- Housing of a light bar over a bathroom mirror; it shines down and carries off the LEDs' heat.
- Datum: mid-length, underside, rear face.
- Arm at the rear: a face 40 wide and 10 high, with two spigots 3.9 mm across and 3.5 long at ±15, two M2.5 screws at ±6 that reach 4 in, and two lamp wires through a 3.5 mm hole in the middle. All are 5.5 above the underside.
- Inside: an LED board 280 x 14 x 1, taped flat, about 4.5 W.
- Below it: an opal strip 18.6 wide and 1.5 thick, slid in from an end.
- Each end takes a cap with a plug 4 long.
- Load: 50 N down at 150 from the middle.
- Splashes; bright chrome look.
- 10,000 a year.

Everything inside runs the full length, so one extruded section does the work. Aluminium 6063-T6 spreads the heat and is stiff enough. It is sawn, drilled, tapped, polished and chromed.

The section is 24 x 10 and open below through a 16 mm window. The board is taped under a 2 mm roof, which takes its heat directly. Two slots, 19 across and 1.8 high, hold the opal strip above 1.2 mm lips.

Beside the board the walls are 4 mm thick. That gives the M2.5 screws 4 mm of thread and hides the 3.5 mm spigots. The five holes go through the rear wall only, so the front stays plain.

Length is 295: the board and two plugs need 288. At the spigot holes a knock on the end gives 50 x 135 / 140 = 48 MPa, well below the alloy's yield.

The model, in CadQuery:

```python
"""Bar. The origin is at mid-length and mid-width on the underside; the rear face lies at y = +12."""

import cadquery as cq

BAR_L = 295
BAR_W = 24
BAR_H = 10
BAR_R = 0.8
WINDOW, LIP = 16, 1.2
BAR_ROOF, SLOT_W, SLOT_H = 2, 19, 1.8
ROOM_H = BAR_H - BAR_ROOF - LIP - SLOT_H
ROOM_Z = BAR_H - BAR_ROOF - ROOM_H / 2
BAR_SCREW = 2.5
BAR_XS = (-6, 6)
SPIGOT_HOLE = 4
SPIGOT_XS = (-15, 15)
LEAD_HOLE = 3.5


def bar_section():
    """Corners and their radii: window and slots for the diffuser below, the roof for the LED board above."""
    half = [(BAR_W / 2, BAR_H, BAR_R), (BAR_W / 2, 0, BAR_R), (WINDOW / 2, 0, 0.4), (WINDOW / 2, LIP, 0.4), (SLOT_W / 2, LIP, 0.2),
            (SLOT_W / 2, LIP + SLOT_H, 0.2), (WINDOW / 2, LIP + SLOT_H, 0.4), (WINDOW / 2, BAR_H - BAR_ROOF, 0.4)]
    return [(-y, z, r) for y, z, r in half] + half[::-1]


points = [(y, z) for y, z, _ in bar_section()]
section = cq.Sketch().polygon(points + points[:1])
for y, z, r in bar_section():
    section = section.reset().vertices(cq.selectors.NearestToPointSelector((y, z, 0))).fillet(r)
section.reset()

bar = cq.Workplane("YZ", origin=(-BAR_L / 2, 0, 0)).placeSketch(section).extrude(BAR_L)

holes = (
    cq.Workplane("XZ", origin=(0, 0, ROOM_Z))
    .circle(LEAD_HOLE / 2)
    .pushPoints([(x, 0) for x in BAR_XS])
    .circle(BAR_SCREW / 2)
    .pushPoints([(x, 0) for x in SPIGOT_XS])
    .circle(SPIGOT_HOLE / 2)
    .extrude(-BAR_W)
)

result = bar.cut(holes)
```
